Under a chair's seat a coil spring resists leaning back. The sitter sets its preload by hand with a knob on the spring's bolt. Needed: 2,000 a year.

Heights are below the mechanism's floor:
- Bolt: M12 × 1.75, within 5 degrees of vertical, with fixed nuts that allow seven turns.
- Spring: 54 mm outside, 40 mm inside, pressing down with up to 1.6 kN through a steel washer 52 × 35 × 1 mm that lies in the knob.
- The washer's top face is at 121.8 mm with the sitter upright and the knob right down. In use it moves from 12.7 mm lower to 38.8 mm higher.
- A fixed shroud surrounds the spring's top. Its inside is 72 mm across at 2.8 mm, and widens to 77 mm at its mouth, at 64 mm.
- No coil may lie open to fingers in any position.
- Turning takes 2 to 3 Nm, by a hand that can't see it.

To keep the coils covered, the knob is a cup round the spring that slides inside the shroud. Its height is caught between two limits. At 80 mm it still overlaps the shroud by 4.5 mm in the lowest position, and stays 5 mm clear of the shroud's closed end in the highest. A bolt that leans by 5 degrees lowers one side of the rim and lifts the other by nearly 3 mm, which still leaves about 1.7 mm of overlap and 2 mm of clearance. The cup is 64 mm across, 66.4 mm over its ribs, so it passes the shroud's 72 mm.

A plastic thread would wear under 1.6 kN, so a standard M12 steel nut is moulded in. The spring pushes the knob down onto the nut, and 4.2 mm of hub lies over the nut's top face. That face bears 1,600 / 152 = 10.5 MPa, modest for PA6-GF30. The hub leaves 3.3 mm round the nut's corners.

The side wall is 3 mm and the floor 4 mm, and both sides of the wall are drafted to leave the mould. Twelve ribs down the outside give the fingers a hold for 3 Nm. Fully round ribs would also break through into the bore, by up to 0.2 mm over its top 8 mm, and would catch on the mould's core. So their inner sides are cut off within the wall, and the bore stays smooth, 58 mm across at the rim.

The model, in FreeCAD:

```python
"""Tension knob. A fluted cup for the spring, moulded over its nut.

z points up from the cup's underside, which is 126.8 mm below the mechanism's
floor with the sitter upright and the knob right down.
"""

import math

import FreeCAD as App
import Part
from FreeCAD import Vector

EYE_NUT_H = 10.8
KNOB_D = 64
KNOB_H = 80
KNOB_WALL = 3.5
KNOB_FLOOR = 4
KNOB_HUB = 15


def make_knob_nut():
    corner_r = 9 / math.cos(math.radians(30))
    corners = [
        Vector(corner_r * math.cos(math.radians(a)), corner_r * math.sin(math.radians(a)), 0)
        for a in range(0, 360, 60)
    ]
    outline = Part.makePolygon(corners + corners[:1])
    return Part.Face(outline).extrude(Vector(0, 0, EYE_NUT_H))


r, wall, hub = KNOB_D / 2, KNOB_WALL, KNOB_HUB
profile = [
    Vector(x, 0, z)
    for x, z in (
        (6.4, hub),
        (6.4, 0),
        (r - 1, 0),
        (r, KNOB_H),
        (r - wall + 0.5, KNOB_H),
        (r - wall - 0.5, KNOB_FLOOR),
        (14, KNOB_FLOOR),
        (13.7, hub),
    )
]
knob = Part.Face(Part.makePolygon(profile + profile[:1])).revolve(
    Vector(0, 0, 0), Vector(0, 0, 1), 360
)

# Each rim is picked by its radius
for rim, radius in ((r - 1, 4), (r - wall - 0.5, 1.5), (14, 3), (13.7, 2)):
    edges = [
        e for e in knob.Edges
        if not e.Degenerated
        and isinstance(e.Curve, Part.Circle)
        and abs(e.Curve.Radius - rim) < 1e-3
    ]
    knob = knob.makeFillet(radius, edges)

# The flute stands on the -x side; its inner side is cut off within the wall,
# clear of the bore
flute = Part.makeCone(1.4, 2.2, KNOB_H - 8, Vector(1 - r, 0, 8))
flute = flute.cut(Part.makeBox(2, 6, KNOB_H, Vector(2 - r, -3, 8)))
flutes = [
    flute.rotated(Vector(0, 0, 0), Vector(0, 0, 1), i * 360 / 12)
    for i in range(12)
]

result = knob.multiFuse(flutes).cut(make_knob_nut()).removeSplitter()
Part.show(result)
```
